- Weather cover over the electronics in a spraying drone's nose. It sheds rain but needn't seal; water may drain out below.
- Datum: midway between the two front arm hinges; x aft, y right, z up, all tilted 7° nose down from level. The battery comes down plumb.
- Fixing: four posts with M4 threads, tops at (-76, ±116, 35) and (-132, ±82, 25).
- It carries two antennas on 10 mm studs, at (37, ±162), seated at z = 98.
- The deck underneath lies at z = -25 and reaches x = -163 and y = ±165.
- The tallest unit, a fuse block, reaches z = 87 at x = -18.
- The battery's socket stands behind x = 31, within y = ±59, and the battery's head drops onto it. Above z = 30 the battery's body stays behind x = 61, within y = ±119. The socket's terminals reach forward past x = 27, within y = ±26 and below z = 42.
- Each side stays open for a hinge 65 mm tall, centred on z = 0.
- A radar below z = -38 looks forward past the front edge.
- Years of sun and crop chemicals. 2,000 a year.

Years of sun call for ASA, which keeps its strength and colour outdoors without paint. The shell is one injection moulding with a 2.5 mm wall.

It's built from flat facets over the units. The crown rises to z = 104, which clears the fuse block by about 7 mm inside. Two wings, 205 mm out on each side, lift the antennas to z = 98, above the rest of the nose's sides.

The posts end well below the roof. Wells therefore run down to them, so ordinary short M4 screws hold the shell and a driver finds them from above. The wells' taper lets them leave the mould.

A bay at the back, 128 mm wide, lets the battery's head drop straight in; an opening in its front wall passes the terminals. The lower edge steps up at the sides to clear the hinges, and is cut back to a brow at the front, out of the radar's view. The cheeks carry panels that stand up to 0.8 mm proud at the lower edge and run out flush at about z = -32.

CAD program (FreeCAD, mm):

```python
"""Nose shell."""

import FreeCAD as App
import Part
from FreeCAD import Vector
from math import radians, sin, tan

DRAFT = 1.0
COVER_WALL = 2.5
CLEAR = {3: 3.4, 4: 4.5, 5: 5.5, 6: 6.6, 8: 8.4}
BASE_HALF = 32.5
DECK_Z = -25
NOSE_BROW = -23
NOSE_TIP = -169.3
NOSE_BODY = [(-172, 66, -55), (-167, 118, -55), (-107, 158, -55), (-56, 169, -55), (-20, 172, -55), (52, 172, -55), (-167, 65, 3), (-153, 113, 30), (-98, 154, 32), (-50, 165, 44),
             (-20, 168, 48), (50, 168, 48), (-150, 62, 38), (-85, 104, 64), (0, 104, 84), (49, 104, 84)]
NOSE_CROWN = [(-150, 66, 20), (48, 100, 20), (-146, 58, 44), (-84, 56, 79), (12, 56, 104), (46, 56, 101), (46.5, 92, 82), (0, 92, 82)]
NOSE_WING = [(-30, 108, -55), (-22, 208, -55), (70, 208, -55), (70, 108, -55), (-18, 204, 62), (67, 204, 62), (8, 136, 98), (8, 188, 98), (62, 188, 98), (62, 136, 98)]
NOSE_POSTS = [(-76, 116, 60), (-132, 82, 50)]  # x, y, length
RTK_AT = (37, 162, 98)
X = Vector(1, 0, 0)
Z = Vector(0, 0, 1)
SIDES = (-1, 1)
XZ = App.Rotation(X, 90)
YZ = App.Rotation(Vector(1, 1, 1), 120)


def both_sides(points):
    return [(x, s * y, z) for x, y, z in points for s in SIDES]


def outline(points, z=0, r=0):
    """A wire at height z through corners (u, v) or (u, v, radius)."""
    corners, runs = [Vector(p[0], p[1], z) for p in points], []
    for k, (p, c) in enumerate(zip(points, corners)):
        radius = p[2] if len(p) > 2 else r
        if not radius:
            runs.append([c])
            continue
        a = (corners[k - 1] - c).normalize()
        b = (corners[(k + 1) % len(corners)] - c).normalize()
        half = a.getAngle(b) / 2
        middle = (a + b).normalize()
        runs.append([c + a * (radius / tan(half)), c + middle * (radius * (1 / sin(half) - 1)), c + b * (radius / tan(half))])
    edges = []
    for last, run in zip([runs[-1]] + runs, runs):
        if (run[0] - last[-1]).Length > 1e-6:
            edges.append(Part.LineSegment(last[-1], run[0]).toShape())
        if len(run) == 3:
            edges.append(Part.Arc(*run).toShape())
    return Part.Wire(edges)


def rectangle(u0, u1, v0, v1, z=0, r=0):
    return outline([(u0, v0), (u1, v0), (u1, v1), (u0, v1)], z, r)


def through(points, half, rotation, at=Vector(0, 0, 0)):
    """A prism reaching half to each side of its plane."""
    body = Part.Face(outline(points, -half)).extrude(Z * (2 * half))
    body.Placement = App.Placement(at, rotation)
    return body


def faceted(corners, inset=0.0):
    """The convex body over the corners, its facets moved in by inset."""
    corners, facets = [Vector(*p) for p in corners], []
    for i, a in enumerate(corners):
        for j in range(i + 1, len(corners)):
            for c in corners[j + 1:]:
                normal = (corners[j] - a).cross(c - a)
                if normal.Length <= 1:
                    continue
                normal.normalize()
                for n in (normal, normal * -1):
                    if all(n.dot(p - a) < 0.02 for p in corners) and all(n.dot(m) < 0.999999 for m, _ in facets):
                        facets.append((n, a))
    body = Part.makeBox(1000, 1000, 1000, Vector(-500, -500, -500))
    for n, a in facets:
        outside = Part.makeBox(4000, 4000, 4000, Vector(-2000, -2000, 0))
        outside.Placement = App.Placement(a - n * inset, App.Rotation(Z, n))
        body = body.cut(outside)
    return body.Solids[0]


def well(x, y, z, grow):
    """A screw's well, from its seat up through the roof."""
    return Part.makeCone(5.5 + grow, 7 + grow, 70, Vector(x, y, z + COVER_WALL - grow))


def nose_body(wall):
    body = faceted(both_sides(NOSE_BODY), wall)
    crown = faceted(both_sides(NOSE_CROWN), wall)
    wings = [faceted([(x, s * y, z) for x, y, z in NOSE_WING], wall) for s in SIDES]
    body = body.multiFuse([crown] + wings).removeSplitter()
    # bay for the battery's head
    bay = []
    for z, inset in ((110, 0), (110 - 170, 170 * tan(radians(DRAFT)))):
        side = 64 + wall - inset
        bay.append(rectangle(27 - wall + inset, 120 - inset, -side, side, z, 8 + wall - inset))
    body = body.cut(Part.makeLoft(bay, True, True))
    for x, y, length in both_sides(NOSE_POSTS):
        body = body.cut(well(x, y, DECK_Z + length, wall))
    return body


shell = nose_body(0).cut(nose_body(COVER_WALL))
# the rim, and the openings to the hinges
shell = shell.cut(through([(-180, -60), (-180, -52), (-165, -52), (-56, -32), (-42, -32), (-30, BASE_HALF + 2, 4), (54, BASE_HALF + 2), (61, 44), (80, 44), (80, -60)], 220, XZ))
# brow over the radar
shell = shell.cut(through([(-116, -53), (-64, NOSE_BROW), (64, NOSE_BROW), (116, -53)], 14, YZ, X * -168))
# gate pad
shell = shell.fuse(Part.makeBox(1, 18, 1.6, Vector(NOSE_TIP, -9, NOSE_BROW))).removeSplitter()
# the socket's terminals pass here
shell = shell.cut(through([(-27.4, 30), (-27, 43.5, 1), (27, 43.5, 1), (27.4, 30)], 8, YZ, X * 26))
for x, y, length in both_sides(NOSE_POSTS):
    shell = shell.cut(Part.makeCylinder(CLEAR[4] / 2, 3, Vector(x, y, DECK_Z + length)))
for x, y, z in both_sides([RTK_AT]):
    shell = shell.cut(Part.makeCylinder(10.5 / 2, 5, Vector(x, y, z - 4)))

result = shell.removeSplitter()
Part.show(result)
```
